In the rear wall of a vehicle's cabinet is an opening for a monitor, with two USB sockets below it. This part is the back of that recess. Datum: middle of the opening's lower edge, on the wall's inner face; depth runs into the cabinet, in mm.

- Opening 492 wide, 400 high. Flat cheeks close the recess at x ±246.
- Monitor 372 x 204 x 16, 1.3 kg, on four M4 screws 75 apart each way, centred 234 up. It must lie behind the wall's face.
- Sockets for 22.3 holes at x −105 and 135, 76 up. They stand 14 proud, and plugs in them should not stick out of the wall.
- A keyboard shelf lies on the recess's floor.
- Nothing deeper than 125, for cables behind.
- Students' hands, some rain.
- 100 a year.

Monitor and sockets want different depths, so the back is stepped. Behind the monitor it lies 51 mm deep, which puts the screen 35 mm inside the wall. Below that it drops to 98 mm. A socket stands 14 mm proud, so 84 mm remain for a plug and the bend of its cable.

One strip of 1.9 mm 5052, 492 mm wide, makes roof, back, step, niche and floor with four bends. With no joint across it, there is no seam behind the screen for water to seep through. The cheeks are welded to its edges, and aluminium matches the wall.

The step lies 100 mm above the floor, so the sockets have a niche of their own, clear of the monitor. The four screw holes are 4.5 mm, and the screws go in from inside the cabinet, out of students' reach. It is painted once it is welded in.

CAD program (CadQuery, mm):

```python
"""Console back. x runs to the right as one faces the screen, y into the cabinet, z up.

The origin is on the ground under the vehicle's middle; the brief's datum lies at (0, -658.1, 600).
"""

import cadquery as cq

SKIN = 1.9
SKIN_R = 2  # inside radius of its bends
CLEAR = {3: 3.4, 4: 4.5, 5: 5.5, 6: 6.6, 8: 9, 10: 10.2, 12: 12.2}  # screw holes
PANEL_HOLE = 22.3  # IEC 60947-5-1 push-button hole; the USB sockets fit it too
BODY_L = 1320
END_Y = BODY_L / 2
CONSOLE_W, CONSOLE_LOW, CONSOLE_TOP, CONSOLE_STEP = 492, 600, 1000, 700
CONSOLE_Y, NICHE_Y = -607, -560
MONITOR_Z = 834
VESA = 75
SOCKET_XS, SOCKET_Z = (-105, 135), 676

CONSOLE_LINE = [(SKIN - END_Y, CONSOLE_TOP), (CONSOLE_Y, CONSOLE_TOP), (CONSOLE_Y, CONSOLE_STEP), (NICHE_Y, CONSOLE_STEP), (NICHE_Y, CONSOLE_LOW), (SKIN - END_Y, CONSOLE_LOW)]
BACK_LINE = [
    (SKIN - END_Y, CONSOLE_TOP + SKIN),
    (CONSOLE_Y + SKIN, CONSOLE_TOP + SKIN),
    (CONSOLE_Y + SKIN, CONSOLE_STEP + SKIN),
    (NICHE_Y + SKIN, CONSOLE_STEP + SKIN),
    (NICHE_Y + SKIN, CONSOLE_LOW - SKIN),
    (SKIN - END_Y, CONSOLE_LOW - SKIN),
]

# Inside and outside corners of the four bends
INSIDE = [CONSOLE_LINE[1], BACK_LINE[2], CONSOLE_LINE[3], CONSOLE_LINE[4]]
OUTSIDE = [BACK_LINE[1], CONSOLE_LINE[2], BACK_LINE[3], BACK_LINE[4]]

console = cq.Workplane("YZ").polyline(CONSOLE_LINE + BACK_LINE[::-1]).close().extrude(CONSOLE_W / 2, both=True)
for corners, radius in ((INSIDE, SKIN_R), (OUTSIDE, SKIN_R + SKIN)):
    for y, z in corners:
        console = console.edges("|X").edges(cq.selectors.NearestToPointSelector((0, y, z))).fillet(radius)

vesa_holes = (
    cq.Workplane("XZ", origin=(0, CONSOLE_Y, MONITOR_Z))
    .rarray(VESA, VESA, 2, 2)
    .circle(CLEAR[4] / 2)
    .extrude(-SKIN)
)
socket_holes = (
    cq.Workplane("XZ", origin=(0, NICHE_Y, SOCKET_Z))
    .pushPoints([(x, 0) for x in SOCKET_XS])
    .circle(PANEL_HOLE / 2)
    .extrude(-SKIN)
)

result = console.cut(vesa_holes).cut(socket_holes)
```
